- Bladed bell of a turbomolecular pump: at least 1,200 L/s of nitrogen and a compression of 10^7, through a 213 mm inlet, at 33,000 rpm, anticlockwise seen from above. 300 a year.
- Heights are from the shaft head on which it sits. The steel head is 40 across, with a socket 16 across and 8 deep, and six M5 threads on a 28 circle, the first on the x axis.
- Around it: a 220 bore, narrowing above +38.
- Stator discs, which are split: 93 bore at +6.5 to +15.5 and −17.5 to −8.5; 121 bore at −34.5 to −28.5 and −51.5 to −45.5; 153 bore at −63.5 to −59.5, −75.5 to −71.5 and −87.5 to −83.5.
- Inside it: a fixed column, 92 across up to −31, then narrowing to 64 at −19.
- Below: a drag skirt, 152 bore, top at −94.
- Chlorine-bearing gas, up to 120 °C. It must be balanced in two planes.

Speed decides the material. At 109 mm radius the tips move at 3,456 × 0.109 = 377 m/s, so I need strength with little weight: 7075-T6. A forged billet is turned to a bell with eight discs, and the blades are milled on five axes. Nickel plating resists the chlorine.

Blades go from 14 at 40°, open for speed, to 42 at 20°, close for compression. Rows clear the discs by 1.5 mm. A first-row blade of constant thickness would see 2,810 × 3,456² × (0.109² − 0.032²)/2 = 182 MPa at its root. Thickening towards the axis cuts this to an estimated 127.

The bell clears the column by 2 mm. Its 16.02 mm spigot is shrunk into the steel socket and tightens when warm, since aluminium grows more. A 5 mm bore vents the socket.

The skirt is glued over a 16 mm lap. For balance the hub has twelve M4 trim holes and the lower rim a lip to grind.

The part in FreeCAD (millimetres):

```python
"""Rotor. No row stands on a shelf of the hub, so every passage is open below; in the first row the hub is a cone."""

import FreeCAD as App
import Part
from FreeCAD import Vector
from math import cos, radians, sin

PITCH = {3: 0.5, 4: 0.7, 5: 0.8, 6: 1, 8: 1.25, 10: 1.5, 12: 1.5, 9.73: 0.907, 13.16: 1.337}
CLEAR = {3: 3.4, 4: 4.5, 5: 5.5, 6: 6.6, 8: 9}
TAP_DEPTH = {3: 7, 4: 11, 5: 12, 6: 14, 8: 16, 10: 18, 12: 11, 9.73: 10, 13.16: 12}
SLIP = 0.02
SHRINK = 0.01
ORIGIN, X, Z = Vector(0, 0, 0), Vector(1, 0, 0), Vector(0, 0, 1)


def polar(r, angle):
    return (r * cos(radians(angle)), r * sin(radians(angle)))


def circle(r, count, start=0):
    return [polar(r, start + 360 * k / count) for k in range(count)]


class Row:
    def __init__(self, root, height, angle, thick, count):
        self.root = root
        self.height = height
        self.angle = angle
        self.thick = thick
        self.count = count


Z_ROTOR_TOP, TIP_R, ROW_GAP = 363, 109, 1.5
ROWS = [Row(32, 20, 40, 1.2, 14),
        Row(50, 12, 36, 1.2, 20), Row(59, 8, 30, 1, 24), Row(64, 8, 28, 1, 28), Row(75, 5, 22, 1, 36), *[Row(80, 5, 20, 1, 42)] * 3]
TAPER = 1.8  # the long first blades thicken by this from tip to axis
UPPER, MIDDLE, LOWER = Row(50, 9, 35, 1.2, 38), Row(64, 6, 27, 1, 44), Row(80, 4, 20, 0.8, 50)
DISCS = [UPPER] * 2 + [MIDDLE] * 2 + [LOWER] * 3
NECK = 5
Z_ROWS = [Z_ROTOR_TOP - sum(r.height for r in ROWS[:k + 1] + DISCS[:k]) - 2 * k * ROW_GAP for k in range(len(ROWS))]
Z_DISCS = [z - ROW_GAP - disc.height for z, disc in zip(Z_ROWS, DISCS)]
Z_HEAD = 326
PILOT_R = 8
PILOT_H = 6
RECESS_R = 25
HUB_BORE = 2.5
WEB_T = 16
POCKET_R = 20
SKIRT_BORE = 76
SKIRT_LAP = 16
TRIM_HOLES, LIP_W, LIP_H = circle(26, 12), 4, 5  # the two planes of balance: set screws in the hub, and a lip to grind
ROTOR_SCREWS = circle(14, 6)
ROTOR_TOP, ROTOR_SHOULDER = Z_ROTOR_TOP - Z_HEAD, Z_ROWS[-1] - Z_HEAD
MOUTH_R, ROTOR_RIM = 68, ROTOR_SHOULDER - SKIRT_LAP
HUB_FACE = [(PILOT_R + SHRINK, -PILOT_H), (PILOT_R + SHRINK, 0), (RECESS_R, 0), (RECESS_R, -PILOT_H)]
BELL = [(POCKET_R, ROTOR_TOP), (POCKET_R, WEB_T), (HUB_BORE, WEB_T), (HUB_BORE, -PILOT_H), *HUB_FACE, (34, -14), (34, -21), (49, -29), (49, -60),
        (MOUTH_R, -92), (MOUTH_R, ROTOR_RIM - LIP_H), (MOUTH_R + LIP_W, ROTOR_RIM - LIP_H), (MOUTH_R + LIP_W, ROTOR_RIM),
        (SKIRT_BORE - SLIP, ROTOR_RIM), (SKIRT_BORE - SLIP, ROTOR_SHOULDER)]
NECKS = [(disc.root - NECK, z - ROW_GAP - Z_HEAD, disc.height + 2 * ROW_GAP) for disc, z in zip(DISCS, Z_DISCS)]  # radius, foot, width


def turned(points):
    """A solid turned about z from a section in (r, z)."""
    outline = Part.makePolygon([Vector(r, 0, z) for r, z in points + points[:1]])
    return Part.Face(outline).revolve(ORIGIN, Z, 360)


def at(points, z=0):
    return [Vector(x, y, z) for x, y in points]


def drilled(places, d, depth):
    return [Part.makeCylinder(d / 2, depth, place, -Z) for place in places]


def tap_drill(d):
    return round(d - PITCH[d] + 0.001, 1)


def tapped(places, d):
    depth = TAP_DEPTH[d]
    return drilled(places, d, depth) + drilled(places, tap_drill(d), depth + 2 * PITCH[d])


def blade(row, taper):
    """One blade along x, standing on z = 0."""
    length = row.height / sin(radians(row.angle))
    sections = []
    for x in (0, TIP_R + 1):  # runs past the tip, which the ring then trims
        thick = row.thick + taper * (1 - x / TIP_R)
        corners = [(-1, -1), (1, -1), (1, 1), (-1, 1), (-1, -1)]
        sections.append(Part.makePolygon([Vector(x, u * length / 2, v * thick / 2) for u, v in corners]))
    blank = Part.makeLoft(sections, True, True)
    blank = blank.rotated(ORIGIN, X, row.angle).translated(Vector(0, 0, row.height / 2))
    ring = Part.makeCylinder(TIP_R, row.height).cut(Part.makeCylinder(row.root - 1, row.height))
    # the seam of the ring lies away from the blade
    return blank.common(ring.rotated(ORIGIN, Z, 180))


hub = [(ROWS[0].root, ROTOR_TOP)]
for above, below, (r, z, width) in zip(ROWS, ROWS[1:], NECKS):
    hub += [(max(above.root, r), z + width), (r, z + width), (r, z), (below.root, z)]
rows = [(row.count, z - Z_HEAD, blade(row, TAPER if row is ROWS[0] else 0)) for row, z in zip(ROWS, Z_ROWS)]

part = turned(BELL + [(ROWS[-1].root, ROTOR_SHOULDER)] + list(dict.fromkeys(hub[::-1])))
holes = drilled(at(ROTOR_SCREWS, WEB_T), CLEAR[5], WEB_T)
holes += tapped(at(TRIM_HOLES, ROTOR_TOP), 4)
part = part.cut(holes).removeSplitter()
blades = [one.translated(Vector(0, 0, z)).rotated(ORIGIN, Z, 360 * k / count) for count, z, one in rows for k in range(count)]

result = part.multiFuse(blades)
Part.show(result)
```
